The tilt axis of a small camera gimbal ends in a round cheek on each side of the camera. This part closes the cheek and hides the cables in it.

Take the cheek's rim face as zero. The cheek is 15.2 mm across, its opening is 13.4 mm, and the bracket beside it leaves a round place of 15.3 mm. A motor flange, 13.3 mm across, lies 0.7 mm below the rim. On the left, one lead of seven cores, 0.66 mm thick, crosses that flange to a hole 4.9 mm from the middle, on the notch's side, whose sleeve stands 0.1 mm above the flange. On the right, four leads of 0.44 mm run side by side to the middle. They enter at the edge, through a notch 2 mm wide at the rear, and must not be pinched.

It should stand out as little as it can, since the ground is close when the camera rolls. The part carries no load but a fingertip, and every gram counts, since the motors swing it. Two million a year.

Nothing loads this cap, so it is as thin as it moulds well: a disc of 15.2 mm and about 0.9 mm in glass-filled nylon, bonded to the cheek's rim. With the bond it stands 0.9 mm outside the rim. Its outer edge is rounded by 0.3 mm.

A low ring on the inner face centres it in the 13.4 mm opening. The ring is 13.3 mm outside and 0.85 mm thick, and ends 0.05 mm short of the motor's flange, so the cap seats on the rim and not on the motor.

The ring covers 300 degrees. The open 60 degrees face the notch, where the leads come in. Inside the ring the disc leaves 0.73 mm over the flange, enough for a 0.66 mm lead lying flat, but not for two that cross. Over the lip of the left sleeve it leaves only 0.63 mm, so the lead's seven cores, 0.22 mm each, must be spread there into two flat rows, of four and three: 0.22 x (1 + √3/2) = 0.41 mm high and 4 x 0.22 = 0.88 mm wide.

CAD program (CadQuery, mm):

```python
"""Cheek cap. z = 0 is the inner face of the motor's flange: the cheek's rim lies at z = -1.7, and outside is toward -z.
The ring is open toward +x, where the leads come in."""

import math
import cadquery as cq


def tan(degrees):
    return math.tan(math.radians(degrees))


THIN = 0.9
GLUE = 0.03
CHEEK_D = 15.2
CHEEK_OUT = 15.6
FLANGE_D = 13.3
FLANGE_T = 1.0
TILT_FLANGE_Y = 13.0


def sector(r0, r1, middle, angle, z0, z1):
    """A ring from r0 to r1, angle degrees long about the direction middle; angle is over 180."""
    half = (360 - angle) / 2
    gap = (
        cq.Workplane("XY", origin=(0, 0, z0))
        .polyline([(0, 0), (2 * r1, -2 * r1 * tan(half)), (2 * r1, 2 * r1 * tan(half))])
        .close()
        .extrude(z1 - z0)
        .rotate((0, 0, 0), (0, 0, 1), middle + 180)
    )
    return cq.Workplane("XY", origin=(0, 0, z0)).circle(r1).circle(r0).extrude(z1 - z0).cut(gap)


face = TILT_FLANGE_Y - CHEEK_OUT
cap = (
    cq.Workplane("XY", origin=(0, 0, face))
    .circle(CHEEK_D / 2)
    .extrude(THIN - GLUE)
    .faces("<Z")
    .edges()
    .fillet(0.3)
    .union(sector(FLANGE_D / 2 - 0.85, FLANGE_D / 2, 180, 300, face + 0.5, -FLANGE_T - 0.05))
)

result = cap
```
